Crews replace the worn tube of a drone's peristaltic spray pump in the field, through an opening that this part closes. Take the housing's open face as z = 0 and the rotor's axis as origin. The housing is a half circle of 27.3 mm radius toward -y, with straight sides up to y = 28.6 mm. Three holes for 2.9 mm thread-forming screws lie at (±21, -21) and (0, 28) mm. The 9.6 mm tube leaves through two open notches, 10 mm wide, at x = ±20 mm near the upper edge, and its top lies 3.7 mm below the face. The rotor, only pushed onto its shaft, ends 0.3 mm below the face and has to be kept there. Roller forces act sideways on the housing. The yearly need is 16,000, for chemical splash and washing.

Roller forces stay in the housing, so the lid only has to hold the tube and rotor in place. A flat plate 2.5 mm thick does that. I mould it in glass-filled nylon, which stays flat between three screws.

Its outline follows the housing's edge. Round the screws it widens into 8 mm discs, so that the holes keep material all round.

Two tongues reach 3.7 mm down into the notches, just to the top of the tube, and stop it from climbing out as the rollers drag on it. They are 8.6 mm wide in 10 mm notches, so the lid drops on without aiming. The plate's plain inner face lies 0.3 mm from the rotor and keeps it on its shaft.

Three screws are all that a crew has to undo for a new tube.

The model, in FreeCAD:

```python
"""Pump lid. The housing's open face, the brief's z = 0, lies at z = PUMP_TOP (24.5 mm) here."""

import math
import FreeCAD as App
import Part
from FreeCAD import Vector

DRAFT = 1
CLEAR = {3: 3.4, 4: 4.5, 5: 5.5}
PUMP_RACE = 24.8
PUMP_WALL = 2.5
PUMP_TOP = 24.5
PUMP_PORT = 29
PUMP_TUBE_D = 9.6
PUMP_TUBE_R = 20
PUMP_TUBE_Z = 16
LID_SCREWS = [(-21, -21), (21, -21), (0, 28)]


def tan(angle):
    return math.tan(math.radians(angle))


def rectangle(x1, y1, x2, y2, z):
    return Part.makePolygon([Vector(x1, y1, z), Vector(x2, y1, z), Vector(x2, y2, z), Vector(x1, y2, z), Vector(x1, y1, z)])


def bosses(spots, d, start, end, draft=0):
    """Round bosses, d across at the start; they narrow by the draft toward the end."""
    height = end - start
    if draft:
        return [Part.makeCone(d / 2, d / 2 - height * tan(draft), height, Vector(x, y, start)) for x, y in spots]
    return [Part.makeCylinder(d / 2, height, Vector(x, y, start)) for x, y in spots]


def pump_outline(r, top, start, end, draft):
    """A half round plate with a square end at y = top; it narrows by the draft toward the end."""
    height = end - start
    inset = height * tan(draft)
    half_round = Part.makeCone(r, r - inset, height, Vector(0, 0, start), Vector(0, 0, 1), 180)
    half_round.rotate(Vector(0, 0, 0), Vector(0, 0, 1), 180)
    square_end = Part.makeLoft([
        rectangle(-r, 0, r, top, start),
        rectangle(-r + inset, 0, r - inset, top - inset, end),
    ], True, True)
    return half_round.fuse(square_end).removeSplitter()


lid = pump_outline(PUMP_RACE + PUMP_WALL, PUMP_PORT - 0.4, PUMP_TOP, PUMP_TOP + PUMP_WALL, DRAFT)
parts = bosses(LID_SCREWS, 8, PUMP_TOP, PUMP_TOP + PUMP_WALL, DRAFT)

tongue_end = PUMP_TUBE_Z + PUMP_TUBE_D / 2
inset = (PUMP_TOP - tongue_end) * tan(DRAFT)
for s in (-1, 1):  # tongues keep the tube in its notches
    x, y = s * PUMP_TUBE_R, PUMP_PORT - 1.6
    dx, dy = (PUMP_TUBE_D - 1) / 2, 1
    parts.append(Part.makeLoft([
        rectangle(x - dx + inset, y - dy + inset, x + dx - inset, y + dy - inset, tongue_end),
        rectangle(x - dx, y - dy, x + dx, y + dy, PUMP_TOP),
    ], True, True))

lid = lid.multiFuse(parts).removeSplitter()
for hole in bosses(LID_SCREWS, CLEAR[3], PUMP_TOP, PUMP_TOP + PUMP_WALL):
    lid = lid.cut(hole)

result = lid
Part.show(result)
```
